We need a cover over each drive wheel of a cart robot, to keep the tyre's dirt off a lift chain that runs just inboard. It also supports that chain and stops the wheel's arm. Two per robot, 120 a year.

X runs from the robot's centreline, y from the axle, z from the floor. The tyre is 160 in diameter, spans x 175 to 225, has its axle at z 80 and can rise 12. The chain lies on a plastic strip, 23 wide and 168 long from x 142.5, whose underside is at z 147.8; its M4 screws are at x 160, y ±60. The frame's wall is at x 242, with a steel rail on it from x 239, z 166 to 186. Keep below z 181.

The arm, x 160 to 170, lands from below with up to 1.6 kN; its height will be cut to suit you.

One bent sheet can do all three jobs. I use 3 mm S235, laser cut and folded, because it welds to the wall and the rail.

A shelf at z 147.8 takes the chain's strip, with two M4 threads. A cheek rises from it at x 169 to 172, 3 inboard of the tyre. The top lies at z 174 to 177, so a fully risen tyre at 172 still clears it by 2.

The arm's blow lands far from the wall: 1,600 N × 74 = 118 N m at the rail. The flat top alone would yield, with 3 mm of depth. So I fold a flange down at each end, to z 140. Two flanges 37 deep give 1,370 mm³, and the stress falls to about 86 MPa. They also shield the chain in front of and behind the tyre's top, and they run on under the rail to meet the wall.

The model, in FreeCAD:

```python
"""Wheel housing."""

import math

import FreeCAD as App
import Part
from FreeCAD import Vector

SIDES = (1, -1)
SLOT_Z = 126
WALL_X = 242
SEAT_Z = SLOT_Z - 1
RAIL = 20
RAIL_T = 3
TRAY_Z = 186
HOOD_T, HOOD_X, HOOD_Z, HOOD_HALF, HOOD_FLANGE_Z = 3, (143, 172), 177, 95, 140  # the wheel housing: its shelf's edge, its cheek and its top
TOOTH_T = 5.3
SPROCKET_L = 25
FLANGE_T = 8
SPACER_T = 3
SCREW_Z = SEAT_Z + FLANGE_T + SPACER_T + SPROCKET_L
CHAIN_Z, CHAIN_INSIDE, CHAIN_PLATE_T = SCREW_Z - TOOTH_T / 2, 5.72, 2.5
CHAIN_GUIDE, CHAIN_GUIDE_SCREWS = (23, 168, 5), [(160, s * 60) for s in SIDES]
CHAIN_GUIDE_Z = CHAIN_Z - CHAIN_INSIDE / 2 - CHAIN_PLATE_T - 0.2 - CHAIN_GUIDE[2]


def bent(points, t, r):
    """The section of a sheet t thick whose middle follows the points, with bends of inside radius r."""
    points = [Vector(x, y, 0) for x, y in points]
    ways = [(b - a).normalize() for a, b in zip(points, points[1:])]
    faces = ([], [])
    for p, a, b in zip(points, ways[:1] + ways, ways + ways[-1:]):
        out, turn = Vector(-a.y - b.y, a.x + b.x, 0) * (t / 2 / (1 + a.dot(b))), a.cross(b).z
        for face, side in zip(faces, SIDES):
            radius = 0
            if abs(turn) > 1e-6:
                radius = r if turn * side > 0 else r + t
            face.append((p + out * side, radius))
    outline = faces[1] + faces[0][::-1]
    corners = []  # each corner's start, end and arc
    for i, (p, radius) in enumerate(outline):
        if not radius:
            corners.append((p, p, None))
            continue
        a = (outline[i - 1][0] - p).normalize()
        b = (outline[(i + 1) % len(outline)][0] - p).normalize()
        half = a.getAngle(b) / 2
        start, stop = p + a * (radius / math.tan(half)), p + b * (radius / math.tan(half))
        middle = p + (a + b).normalize() * (radius / math.sin(half) - radius)
        corners.append((start, stop, Part.Arc(start, middle, stop).toShape()))
    edges = []
    for i, (start, stop, arc) in enumerate(corners):
        if arc:
            edges.append(arc)
        edges.append(Part.LineSegment(stop, corners[(i + 1) % len(corners)][0]).toShape())
    return Part.Face(Part.Wire(edges))


t, rail_x, rail_z = HOOD_T, WALL_X - RAIL_T, TRAY_Z - RAIL - 0.5
shelf, cheek, top, end, first = CHAIN_GUIDE_Z - t / 2, HOOD_X[1] - t / 2, HOOD_Z - t / 2, HOOD_HALF - t / 2, HOOD_X[1] + 2 * t

# it keeps the tyre's dirt off the chain; its shelf carries the chain guide and stops the arm
half_width = HOOD_HALF - 3 * t
section = bent([(HOOD_X[0], shelf), (cheek, shelf), (cheek, top), (rail_x, top)], t, t)
section.Placement = App.Placement(Vector(0, half_width, 0), App.Rotation(Vector(1, 0, 0), 90))
hood = section.extrude(Vector(0, -2 * half_width, 0))

section = bent([(-end, HOOD_FLANGE_Z), (-end, top), (end, top), (end, HOOD_FLANGE_Z)], t, t)
section.Placement = App.Placement(Vector(first, 0, 0), App.Rotation(Vector(1, 1, 1), 120))  # x along Y, y along Z
parts = [section.extrude(Vector(rail_x - first, 0, 0))]

for s in SIDES:  # both flanges reach the wall, under the tray rail
    parts.append(Part.makeBox(RAIL_T, t, rail_z - HOOD_FLANGE_Z, Vector(rail_x, s * end - t / 2, HOOD_FLANGE_Z)))
hood = hood.multiFuse(parts).removeSplitter()

for x, y in CHAIN_GUIDE_SCREWS:
    hood = hood.cut(Part.makeCylinder(4 / 2, 4 * t, Vector(x, y, CHAIN_GUIDE_Z - 2 * t)))  # M4

result = hood
Part.show(result)
```
